- Datum: the inside face of a wheel's outer cover, on the axis; distances run inboard.
- The part holds the wheel's outer bearing and shuts the wheel's middle against sand.
- Cover: 4 mm thick, with a 31 mm hole. Four M4 screws on a 54 mm circle reach 8 mm past the datum.
- Bearing: 15 × 35 × 11, lying from 4 to 15 mm. Its outer ring turns with the wheel; its inner ring, 21.4 mm across, slides on a fixed axle that ends at 4 mm. A wave washer pushes the bearing outboard with 40 N.
- A fixed stator carrier has its web at 16 mm. Its rim, 68 mm inside, begins at 10 mm.
- Radial load: 570 N, turning round the cup. The hub runs warm.
- 400 a year.

Because the axle ends inside the wheel, the cup can have a closed end, and the outboard side needs no running seal. It is turned from 6061, which is light, and anodised against wet sand.

The bore is 0.015 mm under the bearing's 35 mm. The load travels round the outer ring, which would creep in a loose seat; retaining compound helps when the hub is hot. The bearing stops against a ledge 2.5 mm wide. Behind it a relief, 30 mm across and 1.5 mm deep, clears the axle's end and the inner ring.

The flange is 65 mm across and 8 mm thick, so the screws use all their thread. It stops 2 mm short of the carrier's rim. The wall round the bearing is 3.5 mm and ends 1 mm from the web.

A 30.95 mm boss centres the cup in the cover and stands 2 mm proud.

CAD program (build123d, mm):

```python
"""Bearing cup. z points outboard; the inside face of the wheel's outer cover, the brief's datum, lies at z = 26."""

from build123d import *

OUTER_FLOOR = 25
OUTER_COVER_T = 5
COVER_SKIN = 4
CUP_SCREWS, CUP_SCREW_R, CUP_SCREW_ANGLE = 4, 27, 12
BOSS_R, BOSS_H = 15.5, 2
CUP_R, CUP_FLANGE_R, CUP_FLANGE_T = 21, 32.5, 8
PILOT_PLAY = 0.05  # on the diameter of spigots
OUTER_BEARING, OUTER_BEARING_Z = (15, 35, 11, 21.4), 11  # 6202
BEARING_GRIP = 0.015


def outline(corners, plane=Plane.XY):
    """A sketch through corners; a third number rounds that corner or, if negative, chamfers it."""
    with BuildSketch(plane) as sketch:
        Polygon(*[c[:2] for c in corners], align=None)
        for x, y, size in (c for c in corners if len(c) == 3):
            corner = sketch.vertices().sort_by_distance((x, y, 0))[0]
            fillet(corner, size) if size > 0 else chamfer(corner, -size)
    return sketch.sketch


def turned(corners):
    return outline(corners, Plane.XZ)


COVER_FACE = OUTER_FLOOR + OUTER_COVER_T
CUP_FACE = COVER_FACE - COVER_SKIN
AXLE_TOP = OUTER_BEARING_Z + OUTER_BEARING[2]
CUP_FLOOR, CUP_RELIEF_R = AXLE_TOP + 1.5, 15  # clear of the axle and the inner ring


def bearing_cup_blank():
    boss, top, under, bore = BOSS_R - PILOT_PLAY / 2, COVER_FACE + BOSS_H, CUP_FACE - CUP_FLANGE_T, (OUTER_BEARING[1] - BEARING_GRIP) / 2
    with BuildPart() as cup:  # its closed end is the boss in the middle of the wheel
        revolve(turned([(0, top), (boss, top, -0.8), (boss, CUP_FACE), (CUP_FLANGE_R, CUP_FACE, -0.5), (CUP_FLANGE_R, under, -0.5), (CUP_R, under, 1), (CUP_R, OUTER_BEARING_Z, -0.5),
                        (bore, OUTER_BEARING_Z, -0.5), (bore, AXLE_TOP), (CUP_RELIEF_R, AXLE_TOP), (CUP_RELIEF_R, CUP_FLOOR), (0, CUP_FLOOR)]), Axis.Z)
    return cup.part


with BuildPart() as cup:
    add(bearing_cup_blank())
    with PolarLocations(CUP_SCREW_R, CUP_SCREWS, start_angle=CUP_SCREW_ANGLE):
        Hole(2)

result = cup.part
```
